Please design the bracket that holds a rubber buffer beside a mast upright. A sliding carriage comes to rest on two such buffers, one per upright, so we need two a year. The uprights are mirror images.

Datum: the axis of a 40 mm square steel upright. The buffer stands 34 mm from it toward the other upright and 30 mm in front of it. It is 20 mm across and has an M6 stud, 18 mm long, pointing down. Two thin nuts, 3.2 mm each, clamp the bracket between them and set the height, so leave at least 4 mm of stud for adjustment.

The front wall carries a guide rail and isn't available. The inner and rear walls are free, and the rear wall has an 8.7 mm hole on its centre line at the bracket's level. Worst load is 155 N straight down on each buffer. Indoors, painted with the mast.

The stud sits 14 mm off the inner wall and 10 mm ahead of the front one, so the bracket has to reach round a corner. A flat plate does this without a bend. It lies against the inner wall, turns behind the upright and is welded along both. Being flat, it also serves the other upright when turned over.

I cut it by laser from 6 mm S235. Two thin nuts and 6 mm of plate use 12.4 mm of the stud and leave 5.6 mm for setting. The inner wall's weld starts behind the upright's front corner, which has a 4 mm radius. That is 14 mm behind the stud and 14 mm to its side, so 20 mm away. Square to that line the plate is 19 mm wide there: 155 N x 20 mm on 114 mm³ is 27 MPa, far below the steel's 235 MPa.

A square tab, 6 x 6 mm and 3 mm long, enters the rear wall's hole. Its diagonal is 8.5 mm, so it fixes the height for welding without a fixture. The stud's hole is 6.6 mm, its centre 12 mm from the front and inner edges.

The part in build123d (millimetres):

```python
"""Buffer bracket. Round the inner and the rear wall of the right upright, whose axis is its origin; the left one is turned over."""

from build123d import *

TUBE = 40
MAST_X = 78
TAB_L = 3
BUFFER_AT = (44, -30)
BRACKET_T = 6
BRACKET_R = 12
BRACKET_BACK = 10


def outline(*points):
    """A closed face through points (u, v); a third number rounds that corner."""
    with BuildSketch(mode=Mode.PRIVATE) as sketch:
        with BuildLine():
            Polyline([p[:2] for p in points], close=True)
        make_face()
        for p in points:
            if len(p) > 2:
                fillet(sketch.vertices().sort_by_distance((*p[:2], 0))[0], p[2])
    return sketch.sketch


CLEARANCE = {4: 4.5, 5: 5.5, 6: 6.6, 8: 9}

x, y, half = BUFFER_AT[0] - MAST_X, BUFFER_AT[1], TUBE / 2
front, back = y - BRACKET_R, half + BRACKET_BACK
with BuildPart() as bracket:
    with BuildSketch():
        add(outline((x - BRACKET_R, front, 10), (-half, front, 10), (-half, half), (BRACKET_BACK, half), (BRACKET_BACK, back, 3), (-back, back, 6), (x - BRACKET_R, -half, 20)))
        with Locations((0, half)):
            Rectangle(BRACKET_T, 2 * TAB_L)
        with Locations((x, y)):
            Circle(CLEARANCE[6] / 2, mode=Mode.SUBTRACT)
    extrude(amount=BRACKET_T)

result = bracket.part
```
